- Front end of an electric cylinder's rod: couples to the machine, closes the rod's tube, and lets grease in.
- Datum: the tube's front face. The tube is 57.13 mm outside, with an M50 × 1.5 thread inside, 22 mm deep. Locking compound in this thread holds the joint against torque both ways, and seals it.
- Ahead: the machine's coupling, M27 × 2, with its jam nut.
- Behind: a plug whose face lies 20 mm inside the tube, with an 11.92 mm nose that reaches 4 mm forward and takes the grease at its centre.
- Grease nipple M6, screwed in from the side, 5.5 mm of thread.
- With the rod in, the wiper's lip is 2 mm behind the datum. For a change of seals, retainer and seals must slide off forwards over this part.
- Loads: 13 kN push and pull, 24 N·m of torque. A spanner holds it while the coupling is tightened.
- Hosed down daily. 300 a year.

This part stands in the wash, so it is 316, turned from bar and passivated. The M27 × 2 stud is 45.5 mm long with 38 mm of thread, for coupling and jam nut. At peak thrust it sees 13,000 / 496 mm² = 26 MPa.

The collar is 14 mm long and has the tube's own diameter, 57.13 mm. Nothing stands out that would stop the seals from sliding off once the nipple is out. New seals go on the same way, though, and the flats end in steps up to 2 mm high, which could cut their lips if left sharp. So the edges of these steps and the rim of the nipple's hole have a 0.3 mm break, and a thin fitting sleeve carries the seals across. The sleeve also covers the flats' other edges, which are only deburred. Two flats, 53 mm across and 12.5 mm long, take the spanner. A third, shallow flat gives the nipple a square seat.

Behind the collar an M50 × 1.5 thread reaches 20 mm into the tube, with a relief at its root so the collar pulls up against the tube's face. A 4 mm drilling runs forward from the rear face, meets the nipple's hole and stops short of the stud, which stays solid. A 12 mm socket, 5 mm deep, receives the plug's nose.

The part in OpenSCAD (millimetres):

```openscad
// Rod end. X runs rearward, into the tube; x = 0 is the collar's front face, 14 mm ahead of the tube's front face.

$fn = 192;
eps = 0.01;

BREAK = 0.3;
LEAD_IN = 0.5;
PITCH = 1;  // M6
DRILL_ANGLE = 118;
PILOT_D = 100;
ROD_D = 57.13;
COLLAR_L = 14;
STUD_M = 27;
STUD_L = 45.5;
FLATS = 53;
FLAT_L = 12.5;
NIPPLE_FLAT = 27.7;
// DIN 71412 nipple
NIPPLE_M = 6;
NIPPLE_AT = 5;
NIPPLE_THREAD = 8;
GREASE_WAY = 4;
RELIEF_W = 3;
RELIEF_UNDER = 2.3;
THREAD_LEAD_IN = 1.2;
ROD_END_M = 50;
ROD_END_SCREW_L = 20;
PLUG_NOSE_D = 12;
PLUG_NOSE_L = 4;

ROD_END_L = COLLAR_L + ROD_END_SCREW_L;
GREASE_WAY_DEPTH = ROD_END_L - NIPPLE_AT;

module along_x(x = 0) {
    translate([x, 0, 0]) rotate([0, 90, 0]) children();
}

// A drilled hole with its point, going down from the origin.
module blind_hole(drill, drill_depth) {
    point = drill / 2 / tan(DRILL_ANGLE / 2);
    rotate_extrude()
        polygon([
            [0, eps], [0, -drill_depth - point],
            [drill / 2, -drill_depth], [drill / 2, eps]
        ]);
}

// A blind hole opened to the thread's size for part of its depth, with its rim broken.
module tapped_hole(size, depth, drill_depth) {
    drill = size - PITCH;
    point = drill / 2 / tan(DRILL_ANGLE / 2);
    rotate_extrude()
        polygon([
            [0, eps], [0, -drill_depth - point],
            [drill / 2, -drill_depth], [drill / 2, -depth],
            [size / 2, -depth], [size / 2, -BREAK],
            [size / 2 + BREAK, 0], [size / 2 + BREAK, eps]
        ]);
}

// Stud, collar and screw, with the thread relief behind the collar.
module turned_body() {
    stud = STUD_M / 2;
    collar = ROD_D / 2;
    screw = ROD_END_M / 2;
    relief = (ROD_END_M - RELIEF_UNDER) / 2;
    along_x() rotate_extrude()
        polygon([
            [0, -STUD_L],
            [stud - THREAD_LEAD_IN, -STUD_L], [stud, -STUD_L + THREAD_LEAD_IN],
            [stud, 0],
            [collar - LEAD_IN, 0], [collar, LEAD_IN],
            [collar, COLLAR_L - BREAK], [collar - BREAK, COLLAR_L],
            [relief, COLLAR_L], [relief, COLLAR_L + RELIEF_W],
            [screw, COLLAR_L + RELIEF_W],
            [screw, ROD_END_L - THREAD_LEAD_IN], [screw - THREAD_LEAD_IN, ROD_END_L],
            [0, ROD_END_L]
        ]);
}

module socket() {
    nose = PLUG_NOSE_D / 2;
    floor_x = ROD_END_L - PLUG_NOSE_L - 1;
    along_x() rotate_extrude()
        polygon([
            [0, floor_x], [nose, floor_x],
            [nose, ROD_END_L - LEAD_IN],
            [nose + LEAD_IN + eps, ROD_END_L + eps],
            [0, ROD_END_L + eps]
        ]);
}

// What the three flats take away; its cone breaks the edges of their steps, for the seals' sake.
module flats() {
    difference() {
        translate([-eps, 0, 0]) rotate([90, 0, 90])
            linear_extrude(FLAT_L + 2 * BREAK + eps)
                difference() {
                    square(PILOT_D, center = true);
                    translate([-FLATS / 2, NIPPLE_FLAT - 2 * ROD_D])
                        square([FLATS, 2 * ROD_D]);
                }
        along_x(FLAT_L)
            cylinder(h = 2 * BREAK + eps, r1 = ROD_D / 2 - BREAK, r2 = ROD_D / 2 + BREAK + eps);
    }
}

difference() {
    turned_body();
    socket();
    flats();
    along_x(ROD_END_L) blind_hole(GREASE_WAY, GREASE_WAY_DEPTH);
    translate([NIPPLE_AT, 0, NIPPLE_FLAT])
        tapped_hole(NIPPLE_M, NIPPLE_THREAD, NIPPLE_FLAT + GREASE_WAY / 2);
}
```
